- It presses a telescope's focusing shaft against the eyepiece tube, while the shaft turns under it.
- Datum: the shaft's axis. The shaft is ground steel with a neck 4.2 mm in diameter and 18.4 mm long, between 5 mm shoulders.
- On one side the eyepiece tube passes. It touches the neck on a flat, but past the ends of the flat its surface comes within 1.3 mm of the axis.
- On the other side an 8 mm coil spring pushes with 155 to 190 N. It needs a flat seat 5 to 6 mm from the axis.
- The part slides toward the shaft in an 18.2 mm round bore.
- Slow turning by finger, no grease near the optics. A steady drag is welcome, as it holds the focus.
- 3,000 a year.

This is a plain bearing that is also a light brake, so I use acetal, which runs dry on ground steel. A slice of 18 mm rod, 6 mm thick, slides in the bore and gives the spring a flat back.

A slot 4.4 mm wide and 2.5 mm deep takes the neck. It is deeper than the neck's 2.1 mm radius, so its sides reach 0.4 mm past the axis and keep the shaft from climbing out. That still leaves 0.9 mm to the eyepiece tube at its nearest.

The 18 mm diameter also fits between the shoulders with 0.4 mm to spare, so the saddle keeps the shaft from sliding endways. The slot's floor is flat, so a new saddle bears on the neck along a line. At 190 N over 18 mm, with a modulus of 2800 MPa for acetal, that line is about 0.2 mm wide and the peak pressure about 70 MPa. This is short of the 110 MPa or so at which a line contact starts to yield acetal, but too high to run on for long, so the neck will wear itself a groove. A groove 1 mm wide is only 1² / (8 × 2.1) = 0.06 mm deep and brings the pressure down to 190 / (1 × 18) = 11 MPa, which acetal bears in slow, brief turning. The spring follows the wear.

Extruded acetal rod is sold a few tenths of a millimetre oversize and would jam in the 18.2 mm bore, so I buy it ground to 18 mm, +0/-0.1. Sawing and one slot then make the whole part.

The part in OpenSCAD (millimetres):

```openscad
// Saddle. z = 0 is the slotted face, toward the eyepiece tube; the shaft's axis runs along X at z = 0.4, and the spring sits on the face at z = 6.

$fn = 96;

WAIST_D = 4.2;
SADDLE_D = 18;
SADDLE_L = 6;
SADDLE_SLOT = 2.5;
SLOT_PLAY = 0.2;

module slot() {
    cube([2 * SADDLE_D, WAIST_D + SLOT_PLAY, 2 * SADDLE_SLOT], center = true);
}

difference() {
    cylinder(d = SADDLE_D, h = SADDLE_L);
    slot();
}
```
